At the foot of a stacker's lifting rod, something must keep the rod central in its tube. The seal is at the top of the ram, so oil fills the tube on both sides and has to pass freely.

1. Tube: honed steel, 47 H8. It ends 25 mm below the gland. Over the last 25 mm of the stroke the part runs out of it into a steel collar, bored 47.5 mm, and it must slip back in on the way down.
2. Rod: 40 mm steel. Its end has a reamed seat, 20 mm wide and 7 mm deep, and behind it an M12 thread. An M12 cap screw from below holds the part.
3. Speed: up to 60 mm/s over 1,455 mm.
4. At full stroke its upper face strikes the flat end of an iron gland, which begins at 41.3 mm diameter. The relief pressure of 16 MPa then pushes the rod up with 20 kN.
5. It lives in hydraulic oil and must not score the tube.
6. Quantity: 300 a year.

Guiding without sealing makes this a bearing, not a piston in the usual sense. Phosphor bronze runs on honed steel in oil without scoring it, and the part is turned from bar.

The outside is 46.7 mm, which leaves 0.3 mm of play in the tube, and 25 mm long so that it can't cock. Its edges are chamfered by 1 mm: in the collar it can stand 0.4 mm off centre, with its side 0.25 mm outside the tube's bore, and the chamfer leads it back in. A spigot 5 mm long, 0.04 mm under the rod's 20 mm seat, centres it, so the M12 screw needn't, and passes a 13.5 mm hole.

Two flats, milled 43 mm apart, let the oil by. They open about 51 mm² against the tube. At 60 mm/s the oil round the rod has to pass at some 0.6 m/s, which costs next to no pressure.

At the end of the stroke a ring of about 216 mm² meets the gland: 20,000 / 216 = 93 MPa, which the bronze bears.

The screw works there too. Oil seeps in between the rod and the part and pushes them apart, so the screw may have to hold all 20 kN. On its 84.3 mm² that is 237 MPa, which an M12 of class 8.8 bears, tightened to its usual 40 kN or so.

Its head can't bear on the bronze directly. It is 18 mm wide and would rest on only 111 mm² round the hole: 40,000 / 111 = 360 MPa. Phosphor bronze bar of this size yields at about 300 MPa or less, so the head would sink in and the screw slacken. So a hardened steel washer, 13 x 24 x 2.5 mm, goes under the head. It spreads the load over 309 mm², at 129 MPa. The drill's point under the rod's seat takes the first 2.4 mm of the thread. Past the washer, the part, the seat and that point, an M12 x 55 screw still has 55 - 2.5 - 25 - 7 - 2.4 = 18.1 mm in the rod's thread, which is enough in steel.

The model, in CadQuery:

```python
"""Ram piston. It only guides the rod: the oil passes its two flats.

A hardened washer, 13 x 24 x 2.5, goes between it and its screw's head."""

import cadquery as cq

CLEAR = {3: 3.4, 4: 4.5, 5: 5.5, 6: 6.6, 8: 9.0, 10: 11.0, 12: 13.5, 16: 17.5}  # ISO 273 medium
RAM_BORE = 47
ROD_SEAT_D = 20
PISTON_SPIGOT_L = 5
PISTON_H = 25
PISTON_FLATS = 43
PISTON_D = RAM_BORE - 0.3


def pin_profile(diameter, length, lead=1):
    return [(0, 0), (diameter / 2 - lead, 0), (diameter / 2, lead), (diameter / 2, length - lead), (diameter / 2 - lead, length), (0, length)]


SPIGOT_R, SPIGOT_TOP = ROD_SEAT_D / 2 - 0.02, PISTON_H + PISTON_SPIGOT_L
PISTON_OUTSIDE = [*pin_profile(PISTON_D, PISTON_H)[1:-1], (SPIGOT_R, PISTON_H), (SPIGOT_R, SPIGOT_TOP - 0.5), (SPIGOT_R - 0.5, SPIGOT_TOP)]

piston = (
    cq.Workplane("XZ")
    .polyline([*PISTON_OUTSIDE, (CLEAR[12] / 2, SPIGOT_TOP), (CLEAR[12] / 2, 0)])
    .close()
    .revolve(360, (0, 0, 0), (0, 1, 0))
    .intersect(cq.Workplane("XY").box(60, PISTON_FLATS, SPIGOT_TOP, centered=(True, True, False)))
)

result = piston
```
